- Turns a clamp cam from a coaxial sleeve, while the cam itself shifts with a fine adjustment.
- Datum: the middle of the cam's arm at mid travel, measured along the axis toward the sleeve.
- Cam: a tongue 5 mm thick and 11 mm across, from 11 to 17 mm, on a round shoulder. It moves ±1.8 mm along the axis and 0.6 mm aside.
- A 4 mm push rod runs along the axis and bears on the tongue's end. It must stay free.
- Sleeve: 11.96 mm outside, starting at 20.3 mm. A fixed bush begins at 29 mm.
- The sleeve's angle is known only once its bush has been tightened, so the cam must be timed after that. A knob turns the sleeve; 65 degrees short of the knob's open stop, the cam must just touch the brake pad that it drives.
- Torque 0.3 N m; greased, enclosed.
- 4,000 a year.

Timing after assembly rules out a keyed joint. The fork slips over the sleeve in a 12 mm seat 5.5 mm deep, is turned until the cam is right, and is held by one M3 set screw. At 6 mm radius, 0.3 N m is only 50 N of grip.

The slot is 6.4 mm wide for the 5 mm tongue. That leaves 0.7 mm each side, just over the 0.6 mm of sideways movement. It is 6 mm deep, from 13.3 to 19.3 mm. With the cam fully away, 1.9 mm of tongue is still engaged. With it fully in, 0.5 mm remains at the slot's floor and at the shoulder. A 5.5 mm hole lets the rod through.

The outside is 18 mm, so the wall round the seat is 3 mm and holds enough thread for the screw. Stainless steel 303 is turned to the blank, and the slot is milled across it.

The model, in build123d:

```python
"""Clamp fork. Wherever the thread of the bush has stopped, the knob is held 65 degrees short of open, the fork is turned until the pad touches, and its screw is tightened."""

import math
from collections import namedtuple
from build123d import *

PITCH = {1.6: 0.35, 2: 0.4, 2.5: 0.45, 3: 0.5, 4: 0.7, 5: 0.8, 6: 1}  # ISO 261 coarse
CLAMP_D = 12
CLAMP_FORK_D = 18
CLAMP_FORK_Z = 13.3
CLAMP_FORK_END = 25.8
Via = namedtuple("Via", "x y")  # a point on an arc
Holes = namedtuple("Holes", "face places d depth kind pitch sink drilled", defaults=("drill", 0, 0, 0))
SUBTRACT = Mode.SUBTRACT


def tan(degrees):
    return math.tan(math.radians(degrees))


def polar(r, angle):
    return r * math.cos(math.radians(angle)), r * math.sin(math.radians(angle))


def level(z, way=1):
    """A horizontal plane that looks up, or down (its y is then -y)."""
    return Plane((0, 0, z), (1, 0, 0), (0, 0, way))


def outline(points, plane=Plane.XY):
    """A face through points: (x, y), (x, y, radius), (x, y, -chamfer), or Via(x, y) on an arc between its neighbours."""
    with BuildSketch(plane) as sketch:
        with BuildLine():
            for before, point, after in zip(points, points[1:] + points[:1], points[2:] + points[:2]):
                if isinstance(point, Via):
                    ThreePointArc(before[:2], tuple(point), after[:2])
                elif not isinstance(before, Via):
                    Line(before[:2], point[:2])
        make_face()
        for x, y, size in (p for p in points if len(p) == 3 and p[2]):
            corner = sketch.vertices().sort_by_distance((x, y, 0))[0]
            fillet(corner, size) if size > 0 else chamfer(corner, -size)
    return sketch.sketch


def rectangle(x0, y0, x1, y1, r=0, plane=Plane.XY):
    return outline([(x0, y0, r), (x1, y0, r), (x1, y1, r), (x0, y1, r)], plane)


def turn(points, plane=Plane.XY, mode=Mode.ADD):
    """Revolves a half section (r, z) about the plane's normal."""
    revolve(outline(points, Plane(plane.origin, plane.x_dir, -plane.y_dir)), Axis(plane.origin, plane.z_dir), mode=mode)


def raise_from(plane, sketch, height, taper=0, mode=Mode.ADD):
    """Extrudes a flat sketch along the plane's normal; its walls lean in by the taper."""
    with BuildPart() as prism:
        extrude(sketch, height, dir=(0, 0, 1))
        if taper:
            draft([f for f in prism.faces() if abs(f.normal_at().Z) < 0.5], Plane.XY, taper)
    add(plane.location * prism.part, mode=mode)


def pitch_of(holes):
    return holes.pitch or PITCH[holes.d]


def pilot_of(holes):
    """Size and full depth of the drill that goes first."""
    if holes.kind == "tap":
        return round(holes.d - pitch_of(holes), 2), holes.drilled or holes.depth + 2.5 * pitch_of(holes)
    return (round(holes.d - 0.2, 1), holes.depth + 0.7 * (holes.kind == "ream")) if holes.kind in ("ream", "bottom") else (holes.d, holes.depth)


def hole_shape(holes):
    (pilot, deep), r, above = pilot_of(holes), holes.d / 2, 2
    mouth = [(holes.sink / 2, above), (holes.sink / 2, 0), (r, r - holes.sink / 2)] if holes.sink else [(r, above)]
    floor = [(0, -deep)] if holes.kind == "seat" else [(pilot / 2, -holes.depth)] * (pilot < holes.d) + [(pilot / 2, -deep)] * (deep > holes.depth) + [(0, -deep - pilot / 2 * tan(20))]
    with BuildPart() as hole:
        turn([(0, above), *mouth, (r, -holes.depth), *floor])
    return hole.part


def drill(*groups):
    for holes in groups:
        with Locations(*(holes.face.location * Pos(*place) for place in holes.places)):
            add(hole_shape(holes), mode=SUBTRACT)


CENTRE = [(0, 0)]


def radial(r, z, angle=0):
    """A plane that looks outward along +y, or so many degrees further round z."""
    return Plane((*polar(r, 90 + angle), z), (*polar(1, angle), 0), (*polar(1, 90 + angle), 0))


CAM_TONGUE = 5
FORK_GAP, FORK_DEPTH = CAM_TONGUE + 1.4, 6  # the tongue swings 0.6 aside with the arm, and still turns freely
CLAMP_START = CLAMP_FORK_Z + FORK_DEPTH + 1
CLAMP_FORK_HOLE = Holes(radial(CLAMP_FORK_D / 2, (CLAMP_START + CLAMP_FORK_END) / 2, 135), CENTRE, 3, 4.5, "tap")


def clamp_fork_blank():
    r, seat, hole = CLAMP_FORK_D / 2, CLAMP_D / 2, 2.75
    with BuildPart() as fork:
        turn([(hole, CLAMP_FORK_Z), (r, CLAMP_FORK_Z, -0.4), (r, CLAMP_FORK_END, -0.4), (seat, CLAMP_FORK_END, -0.5), (seat, CLAMP_START), (hole, CLAMP_START)])
    return fork.part


with BuildPart() as fork:
    add(clamp_fork_blank())
    raise_from(level(CLAMP_FORK_Z), rectangle(-CLAMP_FORK_D, -FORK_GAP / 2, CLAMP_FORK_D, FORK_GAP / 2), FORK_DEPTH, mode=SUBTRACT)
    drill(CLAMP_FORK_HOLE)

result = fork.part
```
